A plate on the roof of a meter cabinet closes a 100 mm conduit opening and is clamped from inside by this part, which pulls against the roof's underside and also sets how far the plate's gasket is squeezed. Heights count from that underside: the roof is flat outside a 110 mm circle round the opening and recessed within it, and the plate's middle must come to rest 9.7 mm up. An M6 carriage bolt comes down through the middle, its 6 mm square neck ending 0.9 mm below the plate, with a lock nut underneath; once that is slackened, plate, bolt and clamp should tilt out together. There are two openings in each cabinet, so 6,000 a year, in a sheltered but damp space.

A strip bent like a low bridge does both jobs. Its feet pull up against the roof, and its crown rises through the opening to 9.7 mm and stops the plate there. However hard the nut is tightened, the gasket keeps its set thickness.

The strip is 130 mm long. Each foot so reaches 10 mm past the 110 mm recess and bears on flat sheet. The crown is flat for about 33 mm and gives the plate a level seat. With a width of only 20 mm the strip can be tilted out through the opening on its slackened bolt.

The 6.5 mm hole is square, like the bolt's neck, which enters it by 0.9 mm when the plate is down. At first the gasket is still 4 mm thick instead of 2.7 mm, the plate sits 1.3 mm higher, and the neck ends 0.4 mm above the strap. The plate's own square hole then holds the bolt, but the strap must be lined up with the neck by hand until the neck enters; a neck that lands askew on the crown would stop the plate 0.9 mm too high. From there strap and bolt keep their places while the nut turns.

It is 3 mm galvanised steel. A progressive die pays at 6,000 a year, and the zinc suffices under the roof, so it isn't painted.

The part in FreeCAD (millimetres):

```python
"""Hub strap. Its ends bear under the roof; its crown stops the hub plate when the gasket is squeezed by a third.

z = 0 is the underside of the feet, 3 below the roof's underside; the crown's top, 9.7 above the roof's underside, is so at z = 12.7.
"""

import math
import FreeCAD as App
import Part
from FreeCAD import Vector

SHEET = 1.5  # 16 gauge; inside bend radii are one thickness
HUB_PLATE_H = 5.5
HUB_GASKET_SET = 2.7
HUB_CROWN_Z = HUB_GASKET_SET + HUB_PLATE_H
HUB_STRAP_L, HUB_STRAP_W, HUB_STRAP_T, HUB_STRAP_CROWN, HUB_STRAP_SPAN = 130, 20, 3, 34, 76
HUB_SQUARE = 6.5


def rounded(corners, radii):
    """Face within the corners, each rounded to its radius; 0 leaves it sharp."""
    edges = []
    starts, ends = [], []
    for k, (p, r) in enumerate(zip(corners, radii)):
        if not r:
            starts.append(p)
            ends.append(p)
            continue
        u = (corners[k - 1] - p).normalize()
        v = (corners[(k + 1) % len(corners)] - p).normalize()
        half_angle = u.getAngle(v) / 2
        setback = r / math.tan(half_angle)
        middle = p + (u + v).normalize() * (r / math.sin(half_angle) - r)
        starts.append(p + u * setback)
        ends.append(p + v * setback)
        edges.append((k, Part.Arc(starts[k], middle, ends[k]).toShape()))
    arcs = dict(edges)
    outline = []
    for k in range(len(corners)):
        outline.append(Part.LineSegment(ends[k - 1], starts[k]).toShape())
        if k in arcs:
            outline.append(arcs[k])
    return Part.Face(Part.Wire(outline))


def bent(*points, y=0, t=SHEET):
    """Section of bent sheet in (x, z): one face follows the points, the metal lies to their left."""
    near = [Vector(x, y, z) for x, z in points]
    ways = [(b - a).normalize() for a, b in zip(near, near[1:])]
    lefts = [Vector(-w.z, 0, w.x) for w in ways]
    far = [p + (a + b) * (t / (1 + a.dot(b))) for p, a, b in zip(near, [lefts[0], *lefts], [*lefts, lefts[-1]])]
    near_r, far_r = [0], [0]
    for a, b in zip(ways, ways[1:]):
        left_turn = a.x * b.z - a.z * b.x > 0
        near_r.append(2 * t if left_turn else t)
        far_r.append(t if left_turn else 2 * t)
    near_r.append(0)
    far_r.append(0)
    return rounded(near + far[::-1], near_r + far_r[::-1])


half = [(HUB_STRAP_CROWN / 2, HUB_CROWN_Z + SHEET), (HUB_STRAP_SPAN / 2, 0), (HUB_STRAP_L / 2, 0)]
section = bent(*[(-x, z) for x, z in reversed(half)], *half, y=-HUB_STRAP_W / 2, t=HUB_STRAP_T)
strap = section.extrude(Vector(0, HUB_STRAP_W, 0))
strap = strap.cut(Part.makeBox(HUB_SQUARE, HUB_SQUARE, half[0][1] + HUB_STRAP_T,
                               Vector(-HUB_SQUARE / 2, -HUB_SQUARE / 2, 0)))

result = strap
Part.show(result)
```
